- One sheet of a servo motor's stator core; the pressed stack is 34.5 mm long.
- Datum: shaft axis; x sideways, y up, angles from x.
- Inside: a ten-pole magnet rotor, 22.1 mm across, up to 6000 rpm; it needs at least 0.3 mm of air all round.
- Winding: twelve coils, each of 64 turns of 0.25 mm wire, laid by a 0.9 mm needle. Each coil's flux is 0.15 mWb.
- Outside: a resin body 39.8 mm square, with at least 1.2 mm of resin over the core. It is cut back to a radius of 3.7 mm about (16.26, 16.26) and (−16.26, −16.26).
- Steel tubes, 4.8 mm across, lie along the stack at (−16.26, 16.26) and (16.26, −16.26) and are welded to it.
- Insulating caps locate on both ends by four pegs, 1.1 mm over their corners, at radius 17.5 and 15°, 105°, 195° and 285°.
- 6.9 million a year.

At 6000 rpm, ten poles reverse the flux 1000 times a second, so the core is built from thin sheet: 69 pieces of 0.5 mm M400-50A, stamped in a progressive die.

Each tooth is 3.0 mm wide. With 3 % lost between sheets, it runs at 0.15 mWb / (3.0 × 34.5 × 0.97) = 1.5 T. Half of that flux goes each way round the back, where at least 1.83 mm of iron keeps it near 1.2 T. The slots have round bottoms, which keeps that iron deep at the flats.

The slot mouths are 1.6 mm wide and pass the needle with 0.35 mm on each side. The 22.8 mm bore leaves an air gap of 0.35 mm. The outline is 37.2 mm square; two corners are hollowed to a radius of 5 mm behind the body's reliefs, and two end in half-round seats for the tubes. The peg holes are 1.0 mm, twice the sheet's thickness, and the 1.1 mm pegs crush in them.

CAD program (build123d, mm):

```python
"""Stator lamination."""

import math
from build123d import *

BOLT_CIRCLE = 46
MOUNT_ANGLE = 45
TIE_ANGLE = 135
TEETH, TOOTH_PHASE = 12, 15
SHEET_T = 0.5
CORE_W, CORE_RELIEF_R, CORE_EDGE_R = 37.2, 5, 0.6
BORE_D = 22.8
TOOTH_W, SHOE_X, YOKE_X, SLOT_MOUTH, SLOT_R = 3, 12.1, 16.4, 1.6, 0.3
SLOT_BOTTOM_R = 9  # a round bottom keeps the back iron deep where a slot faces a flat of the core
NEEDLE_LANE = 1.3
PEG_X = 17.5
PEG_D = 1
PEGS = 4
TIE_SLEEVE_D = 4.8


def polar(radius, angle):
    return radius * math.cos(math.radians(angle)), radius * math.sin(math.radians(angle))


def slope(angle):
    return math.tan(math.radians(angle))


CORNER = polar(BOLT_CIRCLE / 2, MOUNT_ANGLE)[0]
SLOT_ANGLE = 360 / TEETH
SLOT_RADII = (SLOT_R, SLOT_R, SLOT_BOTTOM_R, SLOT_R, SLOT_R)  # of the slot wall's corners, in their order
COIL_GAP, SHOE_GAP = (width / 2 / math.cos(math.radians(SLOT_ANGLE / 2)) for width in (NEEDLE_LANE, SLOT_MOUTH))  # to the middle of the slot
LINER_LIP, SHOE_LIP = (SHOE_X * slope(SLOT_ANGLE / 2) - gap - TOOTH_W / 2 for gap in (COIL_GAP, SHOE_GAP))
TIE_AT = [polar(BOLT_CIRCLE / 2, TIE_ANGLE + a) for a in (0, 180)]


def near(vertices, points):
    return [v for v in vertices if any(math.dist((v.X, v.Y), p) < 0.05 for p in points)]


def core_corners():
    """Half of the core's outline (x, y, radius): a corner cut through a steel tube's axis, and a hollow behind one of the resin body's reliefs."""
    half, edge = CORE_W / 2, CORNER - CORE_RELIEF_R
    cut = 2 * CORNER - half
    return [(cut, -half, 0), (half, -cut, 0), (half, edge, CORE_EDGE_R), (edge, edge, CORE_RELIEF_R), (edge, half, CORE_EDGE_R)]


def core_outline():
    corners = [(k * x, k * y, r) for k in (1, -1) for x, y, r in core_corners()]
    with BuildSketch() as s:
        Polygon(*[(x, y) for x, y, _ in corners], align=None)
        for radius in (CORE_RELIEF_R, CORE_EDGE_R):
            fillet(near(s.vertices(), [(x, y) for x, y, r in corners if r == radius]), radius)
    return s.sketch


def slot_wall(lip):
    """The corners of a slot that lies about the X axis, from the back of one tooth's shoe round to the next."""
    half = [(SHOE_X, TOOTH_W / 2 + lip), (SHOE_X, TOOTH_W / 2), (YOKE_X, TOOTH_W / 2)]
    half = [Vector(x, y).rotate(Axis.Z, -SLOT_ANGLE / 2) for x, y in half]
    return [*[(v.X, v.Y) for v in half], (YOKE_X / math.cos(math.radians(SLOT_ANGLE / 2)), 0), *[(v.X, -v.Y) for v in reversed(half)]]


def slot_corners():
    """The same with the slot's mouth, which runs on into the bore."""
    return [(BORE_D / 2 - 1, -SLOT_MOUTH / 2), *slot_wall(SHOE_LIP), (BORE_D / 2 - 1, SLOT_MOUTH / 2)]


def slot_outline():
    with BuildSketch() as s:
        Polygon(*slot_corners(), align=None)
        for corner, radius in zip(slot_corners()[2:-2], SLOT_RADII):
            fillet(near(s.vertices(), [corner]), radius)
    return s.sketch


def slots():
    with BuildSketch() as s:
        with PolarLocations(0, TEETH, TOOTH_PHASE + SLOT_ANGLE / 2):
            add(slot_outline())
    return s.sketch


with BuildPart() as p:
    with BuildSketch():
        add(core_outline())
        add(slots(), mode=Mode.SUBTRACT)
        Circle(BORE_D / 2, mode=Mode.SUBTRACT)
        with Locations(TIE_AT):
            Circle(TIE_SLEEVE_D / 2, mode=Mode.SUBTRACT)
        with PolarLocations(PEG_X, PEGS, TOOTH_PHASE):
            Circle(PEG_D / 2, mode=Mode.SUBTRACT)
    extrude(amount=SHEET_T)

result = p.part
```
